This part joins an axle tube to the gear case of a cart, lines the two up and keeps the oil in. Distances are from the case's face, which is 115 across. Into the case: a 62 bore, with a bearing's outer ring 9 deep that may float by a few tenths, and six M10 threads, 15.5 deep, on a 92 circle. Outward: a steel tube 60 outside, bored 51 for a depth of 26. Through the middle passes a shaft, 30 where a standard 30 x 42 x 7 lip seal runs on it; oil stands above its axis. The joint carries 1.3 kN m of bending and 420 N m of twist, and must come apart for repair. 120 a year.

Everything here is round and has to share one axis, so I turn it from S355 bar, which also welds to the tube.

A 61.96 spigot centres it in the case. It is 8.7 long, leaving the bearing 0.3 to float. The disc is 112 across and 12 thick with six 11 mm holes; bending puts about 1.3 kN m / (3 x 46 mm) = 9.4 kN on the worst screw, within an M10's preload. M10 x 25 screws then have 13 of thread and don't bottom. Oil creeps past the spigot to the disc's face, so a bead of liquid gasket, laid inside the ring of screws, seals the disc to the case.

On the other side a 50.96 plug, 25 long, holds the tube in line while it is welded. The tube's end butts on the disc.

The seal's seat is 42 across and 8 deep, cut in the same holding as the spigot, so that the lip runs true. Behind it the bore narrows to 32, which backs the seal and clears the shaft by 1 all round.

The model, in build123d:

```python
"""Tube flange."""

from math import acos, cos, radians, sin, tan
from build123d import *

RUN = 0.04
CLEAR = {3: 3.4, 4: 4.5, 5: 5.5, 6: 6.6, 8: 9, 10: 11, 12: 13.5}  # ISO 273 medium
BALLS = {6007: (35, 62, 14), 6203: (17, 40, 12), 6204: (20, 47, 14), 6205: (25, 52, 15), 6206: (30, 62, 16)}
TUBE_SEAT = 51
TUBE_PLUG = 25
FLANGE_D, FLANGE_T, FLANGE_PCD, FLANGE_SCREWS, FLANGE_SPIGOT = 112, 12, 92, 6, 8.7
SEAL_SEAT = 42
SEAL_DEPTH = 8
SEAL_GUIDE = 32


def contour(points, bevel=False):
    """A face through (x, y) corners; a third number rounds that corner, or chamfers it."""
    corners, runs = [Vector(*p[:2]) for p in points], []
    for k, p in enumerate(points):
        here = corners[k]
        if len(p) == 2:
            runs.append([here])
            continue
        back, on = (corners[k - 1] - here).normalized(), (corners[(k + 1) % len(points)] - here).normalized()
        half = acos(back.dot(on)) / 2
        cut = p[2] if bevel else p[2] / tan(half)
        crown = [] if bevel else [here + (back + on).normalized() * (p[2] / sin(half) - p[2])]
        runs.append([here + back * cut, *crown, here + on * cut])
    edges = []
    for run, following in zip(runs, runs[1:] + runs[:1]):
        if len(run) > 1:
            edges.append(Edge.make_line(*run) if bevel else Edge.make_three_point_arc(*run))
        if (following[0] - run[-1]).length > 1e-6:
            edges.append(Edge.make_line(run[-1], following[0]))
    face = Face(Wire(edges))
    return face if face.normal_at().Z > 0 else -face


def section(*points, bevel=True):
    """The half section of a round piece about Z, through (diameter, z) corners; a third number is a chamfer."""
    return Plane.XZ * contour([(p[0] / 2, *p[1:]) for p in points], bevel)


def polar(r, angle, centre=(0, 0)):
    return centre[0] + r * cos(radians(angle)), centre[1] + r * sin(radians(angle))


def circle_of(count, pcd, start=0):
    return [polar(pcd / 2, start + 360 * k / count) for k in range(count)]


TUBE_SCREWS = circle_of(FLANGE_SCREWS, FLANGE_PCD, 30)


def tube_flange_blank():
    spigot, plug, top = BALLS[6007][1] - RUN, TUBE_SEAT - RUN, FLANGE_T + TUBE_PLUG
    return section((48, -FLANGE_SPIGOT), (spigot, -FLANGE_SPIGOT, 0.5), (spigot, 0), (FLANGE_D, 0, 0.5), (FLANGE_D, FLANGE_T, 1), (plug, FLANGE_T), (plug, top, 1),
                   (SEAL_GUIDE, top, 3), (SEAL_GUIDE, SEAL_DEPTH), (SEAL_SEAT, SEAL_DEPTH), (SEAL_SEAT, 0, 0.5), (48, 0))


with BuildPart() as flange:  # the bore takes a 30 x 42 x 7 lip seal
    revolve(tube_flange_blank())
    with Locations(*TUBE_SCREWS):
        Hole(CLEAR[10] / 2)

result = flange.part
```
